Two pods of a mower's front axle are kept parallel by a row of gears. This is the gear at each end of the row, fixed to the pod's steel tube. Two a year. Heights are from the beam's top face, z = 0.

The tube offers a square, 8.04 mm across flats with its corners rounded at 10 mm diameter, from z = 0 to 25. Above that a cone takes the corners down to a round neck, 7.9 mm across from z = 26.5. A circlip sits on the neck, with its underside at z = 27. At z = 0 lies a bearing: its inner ring, 15.1 mm outside, turns with the tube, and its outer ring, 15.7 mm inside, stands still.

The next gear stands 52 mm away: module 2, 26 teeth, 20 degrees, from z = 1 to 16. The cover's roof is at z = 29.

Torque peaks at 4.1 N m, in both directions. There is no lubrication, and some damp and dust get in.

At 52 mm from a 26-tooth gear of module 2, this one has 26 teeth too. Acetal runs dry and barely swells in damp, and hobbing keeps the teeth true. I turn and hob it from bar and broach the square. With 4,100 / 26 = 158 N on a 15 mm face the tooth roots see about 15 MPa. The teeth are thinned for 0.08 mm of backlash in the mesh.

The square is the weaker place. Over the 15 mm of the toothed part alone, the pressure at the edges of its flats would peak at some 23 MPa. A hub, 26 mm across and 11 mm high, brings the length to 27 mm, of which 25 mm grip the full square, and the pressure down to about 14 MPa. It also ends just under the circlip.

Below, a collar 14.5 mm across and 1 mm high rests on the bearing's inner ring only, so nothing rubs on the outer one. The square is 8 mm, 0.04 under the tube's, so the gear presses on without play. The cone above the tube's square leads it on; the hole's own chamfer, 9 mm across, eases only the middle of each flat.

The part in CadQuery (millimetres):

```python
"""Swivel gear. z = 0 is the underside of the toothed part, 1 above the beam's top face; BEAM_TOP and GEAR_Z are heights above the lawn."""

import math
import cadquery as cq

GEAR_M, GEAR_TEETH, GEAR_FACE, BACKLASH = 2, 26, 15, 0.08
GEAR_STEP = GEAR_M * GEAR_TEETH
BEAM_TOP = 226
GEAR_Z = BEAM_TOP + 1
SWIVEL_SQUARE = 8
SWIVEL_GEAR_HUB = (26, 11)
THRUST_D = 14.5
GEAR_TIP_D = GEAR_STEP + 2 * GEAR_M

EDGE = 0.5  # the lead-in on turned pieces


def gear_outline():
    """Involute teeth of 20 degrees."""
    pitch = GEAR_STEP / 2
    base, tip, root = pitch * math.cos(math.radians(20)), GEAR_TIP_D / 2, pitch - 1.25 * GEAR_M
    involute = lambda r: math.tan(math.acos(base / r)) - math.acos(base / r)
    half = lambda r: (math.pi * GEAR_M - BACKLASH) / (4 * pitch) + involute(pitch) - involute(max(r, base))
    point = lambda r, a: (r * math.cos(a), r * math.sin(a))
    radii, step = [base + (tip - base) * f for f in (0, 0.15, 0.4, 0.7, 1)], 2 * math.pi / GEAR_TEETH
    outline = cq.Workplane("XY").moveTo(*point(root, -half(root)))
    for a in (k * step for k in range(GEAR_TEETH)):
        outline = (
            outline.lineTo(*point(base, a - half(base)))
            .spline([point(r, a - half(r)) for r in radii[1:]], includeCurrent=True)
            .lineTo(*point(tip, a + half(tip)))
            .spline([point(r, a + half(r)) for r in radii[-2::-1]], includeCurrent=True)
            .lineTo(*point(root, a + half(root)))
            .threePointArc(point(root, a + step / 2), point(root, a + step - half(root)))
        )
    return outline.close()


hub_d, hub = SWIVEL_GEAR_HUB
bottom = BEAM_TOP - GEAR_Z

part = gear_outline().extrude(GEAR_FACE)
part = part.union(cq.Workplane("XY", origin=(0, 0, GEAR_FACE)).circle(hub_d / 2).extrude(hub))
part = part.union(cq.Workplane("XY").circle(THRUST_D / 2).extrude(bottom))
part = part.cut(
    cq.Workplane("XY", origin=(0, 0, bottom))
    .rect(SWIVEL_SQUARE, SWIVEL_SQUARE)
    .extrude(GEAR_FACE + hub - bottom)
)
lead_in = cq.Solid.makeCone(SWIVEL_SQUARE / 2 + EDGE, SWIVEL_SQUARE / 2, EDGE, pnt=cq.Vector(0, 0, bottom))
part = part.cut(cq.Workplane(obj=lead_in))

result = part
```
